Hold an 11 kg gear motor level on a steel base so that its pinion meshes with a large open gear, and let the fitter shift it 4 mm either way, square to the shaft, to set the backlash. From the shaft's axis and the reducer's flange face, the flange has a 70 mm pilot and four M8 threads on an 85 mm circle at 45°; the base lies 144.3 mm below the axis and has M8 threads 61 mm to each side, at 55 and 95 mm behind the face. The teeth push with up to 2,330 N, downward or, when the drive backs, upward, 48 mm in front of the face, a clutch nut turns 20 mm in front of it and the clutch's 55 mm hub reaches to 7 mm, a cover wall stands 80 mm to one side, and five are needed yearly for damp outdoor use.

An angle does the job with one fold: an upright wall for the reducer and a foot that runs back under it to the four base screws. The foot's slots run square to the shaft and are open at the sides, so the whole drive slides 4 mm either way with its screws only loosened.

The wall is 10 mm S235 and 150 mm wide, which stays inside the cover at either end of the adjustment. The tooth force acts 43 mm from the wall's middle, so the moment is 2,330 × 43 = 100 N m. At the lower reducer screws the holes leave 95 mm of width; divided by 95 × 10² / 6 = 1,583 mm³, that is 63 MPa. The foot is loaded harder when the drive backs and the teeth lift the pinion, 103 mm in front of the first base screws: 2,330 × 103 = 240 N m. There the slots leave 104 mm of width, or 1,733 mm³, so the foot sees about 138 MPa. S235 yields at 235 MPa, and no gusset is needed. The wall's front stays 10 mm behind the clutch nut.

A 70.5 mm hole locates the pilot, and the top is rounded about the shaft. The blank is laser-cut, the four reducer holes are drilled, and the folded part is galvanised.

The model, in OpenSCAD:

```openscad
/*
Motor mount. An angle with open slots in its foot, for setting the backlash.

The origin is not on the shaft: the shaft's axis runs along y at x = 522.8, z = 1062.3, and the reducer's flange face is at y = 568, with the reducer on its +y side.
*/

$fn = 192;
eps = 0.1;

CLEAR_M8 = 9;  // ISO 273 clearance hole
BEND_R = 12;  // inside bend radius for 10 mm sheet
DECK = 908;  // underside of the steel base
AXIS_Z = DECK + 355;
MODULE = 8;
GEAR_TEETH = 120;
PINION_TEETH = 20;
PINION_ANGLE = -21;
CENTRES = MODULE * (GEAR_TEETH + PINION_TEETH) / 2;
PINION_X = CENTRES * cos(PINION_ANGLE);
PINION_Z = AXIS_Z + CENTRES * sin(PINION_ANGLE);
REDUCER_Y = 568;
PILOT_D = 70;
REDUCER_PCD = 85;
BASE_T = 10;
BASE_TOP = DECK + BASE_T;
MOUNT_W = 150;
MOUNT_T = 10;
MOUNT_FOOT = 100;
MOUNT_SET = 4;
MOUNT_SCREWS = [for (x = [-61, 61], y = [55, 95]) [PINION_X + x, REDUCER_Y + y]];

heel = REDUCER_Y + BEND_R;
toe = heel + MOUNT_FOOT;

function arc(centre, radius, from, to, steps = 48) =
    [for (i = [0:steps])
        let (a = from + (to - from) * i / steps)
        centre + radius * [cos(a), sin(a)]];

// The bent sheet seen from the side: y across, z up
module side_profile() {
    hinge = [heel, BASE_TOP + MOUNT_T + BEND_R];
    top = PINION_Z + MOUNT_W / 2 + eps;
    polygon(concat(
        arc(hinge, BEND_R + MOUNT_T, 180, 270),
        [[toe, BASE_TOP], [toe, BASE_TOP + MOUNT_T]],
        arc(hinge, BEND_R, 270, 180),
        [[REDUCER_Y, top], [REDUCER_Y - MOUNT_T, top]]
    ));
}

// The outline seen along the shaft, with the reducer's holes: x across, z up
module front_outline() {
    difference() {
        union() {
            translate([PINION_X - MOUNT_W / 2, BASE_TOP - eps])
                square([MOUNT_W, PINION_Z - BASE_TOP + eps]);
            translate([PINION_X, PINION_Z])
                circle(d = MOUNT_W);
        }
        translate([PINION_X, PINION_Z]) {
            circle(r = PILOT_D / 2 + 0.25);
            for (a = [45, 135, 225, 315])
                rotate(a) translate([REDUCER_PCD / 2, 0])
                    circle(d = CLEAR_M8);
        }
    }
}

module slot(separation, width) {
    hull()
        for (x = [-separation / 2, separation / 2])
            translate([x, 0]) circle(d = width);
}

difference() {
    intersection() {
        translate([PINION_X - MOUNT_W / 2 - eps, 0, 0])
            rotate([90, 0, 90])
                linear_extrude(MOUNT_W + 2 * eps) side_profile();
        translate([0, toe + eps, 0])
            rotate([90, 0, 0])
                linear_extrude(toe - REDUCER_Y + MOUNT_T + 2 * eps) front_outline();
    }
    for (p = MOUNT_SCREWS)
        translate([p.x + MOUNT_T * sign(p.x - PINION_X), p.y, BASE_TOP - eps])
            linear_extrude(MOUNT_T + 2 * eps)
                slot(2 * (MOUNT_T + MOUNT_SET), MOUNT_T);
}
```
